The forearm of a small robot turns on a reducer at the front of its elbow. Design the plate between them. Datum: the joint's axis and the elbow's front face, y sideways, z up.

The elbow's end is 96 mm wide, from z −70 to 43, with M4 threads at y ±39, z 33 and −35, and 5 mm dowels standing 5 mm proud at y ±39, z −45. The reducer comes from the elbow's side: a 56 mm nose through the plate, and a 73 mm flange with eight M3 screws on a 65 mm circle. A motor hangs behind the plate on two M4 spacers at y ±26, z −42. The forearm's root, 90 mm across, turns 12 mm ahead of the elbow's face.

Torque is 10 N m, 35 at peak; bending about 14 N m. Indoors, 100 a year.

This plate sets where the forearm points, so its pilot bore and dowel holes matter most. I mill it from 6061-T6 plate in two set-ups.

The forearm leaves 12 mm. A plate of 10 mm gives 2 mm of running gap, and a good length of thread for the reducer's M3 screws. Its outline follows the elbow's end.

The reducer centres in a 56 mm bore with a lead-in on the elbow's side. One dowel fits a round hole, the other a short slot that points at the first, so small errors in their distance don't jam it. If the screws' friction were lost, 35 N m over 78 mm would put 449 N on each dowel. On 5 × 5 mm of aluminium that is 18 MPa.

Bending loads the four M4 screws by only about 100 N each: 14 N m over 68 mm, shared by two. Their heads sit in 5 mm counterbores. The motor's threads are blind, 6 mm deep, so the front stays closed there.

CAD program (CadQuery, mm):

```python
"""J4 plate, drawn from the arm's foot: the joint's axis lies along x at y = 0, z = 625, the elbow's front face is x = -72, and the forearm is toward -x."""

import math
import cadquery as cq

PITCH = {4: 0.7}  # ISO metric coarse
CLEAR = {4: 4.5}
LEAD_IN = 0.5
J2_Z, UPPER_ARM, OFFSET = 340, 260, 25
J3_Z = J2_Z + UPPER_ARM
J4_Z = J3_Z + OFFSET
DRAFT = 1.2
DOWEL_SLOT, DOWEL_DEPTH = (7, 5.02), 6
PLATE_T = 10
HUB_Y = 48
ELBOW_X = (-72, 47)
ELBOW_Z = (555, 668)
ELBOW_SCREWS = [(y, z) for y in (-39, 39) for z in (590, 658)]
ELBOW_DOWELS = [(-39, 580), (39, 580)]
NOSE, CIRCLE, SCREW = 56, 65, 3
MOTOR_SCREWS = [(-26, J4_Z - 42), (26, J4_Z - 42)]
DOWEL = 5


def grown(half):
    """How much wider than at its side a casting is at the parting."""
    return half * math.tan(math.radians(DRAFT))


def elbow_section():
    """In y and z: a flat back and a round chin, both leaning away from the parting."""
    (low, high), lean = ELBOW_Z, grown(HUB_Y)
    return [(0, low), (HUB_Y, low + lean), (HUB_Y, high - lean), (0, high), (-HUB_Y, high - lean), (-HUB_Y, low + lean)]


def make_j4_plate():
    top, chin = 10, 28
    back = cq.Workplane("YZ", origin=(ELBOW_X[0] - PLATE_T, 0, 0))
    front = cq.Workplane("YZ", origin=(ELBOW_X[0], 0, 0))
    joint = cq.Workplane("YZ", origin=(ELBOW_X[0], 0, J4_Z))

    part = back.polyline(elbow_section()).close().extrude(PLATE_T)
    part = part.edges("|X").edges("<Y or >Y").edges("<Z").fillet(chin)
    part = part.edges("|X").edges("<Y or >Y").edges(">Z").fillet(top)

    # The pilot bore, with a lead-in at its mouth, and the threads that take a reducer's flange
    part = part.copyWorkplane(joint).hole(NOSE)
    part = part.faces(">X").edges(cq.NearestToPointSelector((ELBOW_X[0], 0, J4_Z))).chamfer(LEAD_IN)
    part = part.copyWorkplane(joint).polarArray(CIRCLE / 2, 180 / 8, 360, 8).hole(SCREW)

    # Blind threads, drilled three pitches further
    part = part.copyWorkplane(front).pushPoints(MOTOR_SCREWS).hole(4, 6)
    part = part.copyWorkplane(front).pushPoints(MOTOR_SCREWS).hole(4 - PITCH[4], 6 + 3 * PITCH[4])

    part = part.copyWorkplane(front).pushPoints(ELBOW_SCREWS).hole(CLEAR[4])
    part = part.copyWorkplane(back).pushPoints(ELBOW_SCREWS).circle(8 / 2).cutBlind(5)

    # The second dowel's slot points at the first, and takes up the error in their distance
    part = part.copyWorkplane(front).pushPoints(ELBOW_DOWELS[:1]).hole(DOWEL, DOWEL_DEPTH)
    part = part.copyWorkplane(front).pushPoints(ELBOW_DOWELS[1:]).slot2D(*DOWEL_SLOT).cutBlind(-DOWEL_DEPTH)
    return part


result = make_j4_plate()
```
